Behind a transformer's upper steel clamp, four 400 V bars end in cable palms. An insulating standoff steadies each bar, and this part holds the standoff on the clamp.

Requirements, with the datum at the outer top edge of the clamp's flange:

- The standoff's axis is horizontal and 24.5 above the flange.
- Its foot is round, 40 in diameter, and seats in the vertical plane through the flange's edge.
- One M8 bolt enters the foot from behind, on a washer of 18.
- The cables pull down with 250 N, 138 out from the seat. Assume that the bar itself carries none of it.
- The clamp is structural steel, painted after all its attachments are on.
- Indoor air; 1200 pieces a year.

A flat plate standing on the flange is enough: the standoff needs one seat and one hole. I laser-cut it from 6 mm S235, tumble it, weld it on by its lower edge and paint it with the clamp.

The pull tries to fold the plate outward at the weld. With 250 N at about 141 mm from the plate's middle, the moment is 35 N m. A section 50 wide and 6 thick has 300 mm³, so the stress is about 118 MPa, half of the steel's yield.

The plate is 50 wide and 47 high, so the 40 mm foot lies fully on it, with 5 mm to spare at each side and 2.5 at the top. Below, 4.5 mm stay free above the weld line. The hole is 9, the normal clearance for M8. The top corners are cut off by 5 mm.

The part in FreeCAD (millimetres):

```python
"""Standoff bracket, drawn lying flat: y points up from the flange's top, and z from the standoff's seat inward over the flange."""

import FreeCAD as App
import Part
from FreeCAD import Vector

BASE_H = 40
CORE_PAD_T = 10
WINDOW_H = 540
CORE_STEPS = [(145, 74), (135, 87), (125, 96), (110, 106), (95, 113), (75, 120), (50, 126)]  # sheet width, half depth of the stack
CORE_W = CORE_STEPS[0][0]
YOKE_SPAN = WINDOW_H + CORE_W
LOWER_Z = BASE_H + CORE_PAD_T + CORE_W / 2
UPPER_Z = LOWER_Z + YOKE_SPAN
CLAMP_H = 100
CLAMP_TOP = UPPER_Z + CLAMP_H / 2
STANDOFF_Z = 882
STANDOFF_BRACKET_W, STANDOFF_BRACKET_H, STANDOFF_BRACKET_T, STANDOFF_BRACKET_CORNER = 50, 47, 6, 5
CLEAR = {4: 4.5, 6: 6.6, 8: 9, 10: 11, 12: 13.5}  # ISO 273, medium
width = STANDOFF_BRACKET_W
height = STANDOFF_BRACKET_H
t = STANDOFF_BRACKET_T
corner = STANDOFF_BRACKET_CORNER
hole = CLEAR[8]
hole_y = STANDOFF_Z - CLAMP_TOP

outline = Part.makePolygon([
    Vector(-width / 2, 0, 0),
    Vector(width / 2, 0, 0),
    Vector(width / 2, height - corner, 0),
    Vector(width / 2 - corner, height, 0),
    Vector(-width / 2 + corner, height, 0),
    Vector(-width / 2, height - corner, 0),
    Vector(-width / 2, 0, 0),
])
part = Part.Face(outline).extrude(Vector(0, 0, t))
part = part.cut(Part.makeCylinder(hole / 2, t + 2, Vector(0, hole_y, -1)))

result = part
Part.show(result)
```
